A sliding water gate closes down onto a threshold bar in the ditch. Design that bar; 200 a year. Sizes count from its back, its underside and mid-length.

- It closes the full 400 mm width. The chamber floor behind it is 30 mm up, and should continue level.
- The leaf, 15 thick, comes down between 15 and 30 mm in front of the back face. Forced shut by hand onto a stone, it presses with 2,800 N.
- A steel angle stands behind. Its 4 mm thick ledge reaches 26 mm forward under the bar, level with the underside, with a 3 mm root in the corner.
- The angle has M6 nuts at x = -150, 0 and 150, 15 mm up.
- A sponge gasket, 5.6 wide and 4 thick, runs along the back at that height, with 13.6 mm eyes round the screws, and turns up at x = ±177.5.
- Silt, stones, and a 40-degree temperature swing.

Stones will be crushed against this bar, so it is solid: HDPE, milled from 30 mm plate to 30 × 30 × 400. It does not rust or swell.

Three screws alone would carry the 2,800 N through plastic holes. Instead a rebate, 4 high and 26 long, sets the bar on the steel ledge, and a 4 mm nose covers the ledge's front edge. The rebate's inner corner is cut away by 3 to clear the angle's root.

HDPE grows about 0.13 mm per metre and degree, so an outer screw sees 0.13 × 0.15 m × 40 degrees = 0.8 mm. The middle hole is 6.6 and locates the bar; the outer ones are 7.6, with 0.8 on each side of the screw. Counterbores, 14 wide and 6 deep, keep the heads out of the flow. The gasket's groove is 2.7 deep, which squeezes the sponge by a third.

The part in CadQuery (millimetres):

```python
"""Sill. Its origin is in the middle of its front face: x runs along it, y up, z forward, so its underside is at y = -15 and its back at z = -30."""

import cadquery as cq

SHEET = 2
CLEAR = {3: 3.2, 4: 4.5, 5: 5.5, 6: 6.6, 8: 9}  # clearance holes
SEAL_STANDOFF_L = 6
FRAME_W = 400
BOARD_T = 15  # the leaf's thickness; the sill is twice as deep
POST_W = 45
SILL_H = 30
POST_X = (FRAME_W - POST_W) / 2
POST_HOLES = (54, 235, 470, 705)
SILL_HOLES = (-150, 0, 150)
SILL_HOLE_D, SILL_FREE_D = CLEAR[6], 7.6  # the middle one locates the sill, the outer ones let it grow
SILL_SINK_D = 14
SILL_SINK = 6
GASKET_W = 6
GASKET_DEEP = 2.7
GASKET_EYE = 14
GASKET_HEAD = 16
SILL_BAR_T, SILL_BAR_ROOT = 4, 3  # angle 30 x 30, on whose ledge the sill lies; room for its root
ROOF_Z = 264  # top of the chamber
SEAL_BAR_Z = ROOF_Z - SHEET + SEAL_STANDOFF_L
GASKET_TOP = (ROOF_Z + SEAL_BAR_Z) / 2
GASKET_EYES = [*[(x, SILL_H / 2) for x in SILL_HOLES], *[(side * POST_X, z) for side in (-1, 1) for z in POST_HOLES if z < ROOF_Z]]


def gasket_line(deep, play=0):
    """The gasket or its groove, in x and height above the underside: along the sill's screws, with an eye round each, then up at both ends and on past the sill's top."""
    low, top, wide = SILL_H / 2, GASKET_TOP, GASKET_W - play
    return (
        cq.Workplane("XY")
        .pushPoints([(0, low)])
        .slot2D(2 * POST_X + wide, wide)
        .extrude(deep)
        .pushPoints([(-POST_X, (low + top) / 2), (POST_X, (low + top) / 2)])
        .slot2D(top - low + wide, wide, 90)
        .extrude(deep)
        .pushPoints([(-POST_X, top), (POST_X, top)])
        .slot2D(GASKET_HEAD + wide, wide)
        .extrude(deep)
        .pushPoints(GASKET_EYES)
        .circle((GASKET_EYE - play) / 2)
        .extrude(deep)
    )


low, back, ledge, root = -SILL_H / 2, -2 * BOARD_T, SILL_H - SILL_BAR_T, SILL_BAR_ROOT
sill = (
    cq.Workplane("YZ")  # the rebate lies on the steel angle's ledge
    .polyline([(low, 0), (low, back + ledge), (low + SILL_BAR_T, back + ledge), (low + SILL_BAR_T, back + root), (low + SILL_BAR_T + root, back), (-low, back), (-low, 0)])
    .close()
    .extrude(FRAME_W / 2, both=True)
)
for x in SILL_HOLES:
    sill = (
        sill.copyWorkplane(cq.Workplane("XY"))
        .pushPoints([(x, 0)])
        .cboreHole(SILL_FREE_D if x else SILL_HOLE_D, SILL_SINK_D, SILL_SINK)
    )
sill = sill.cut(gasket_line(GASKET_DEEP).translate((0, low, back)))

result = sill
```
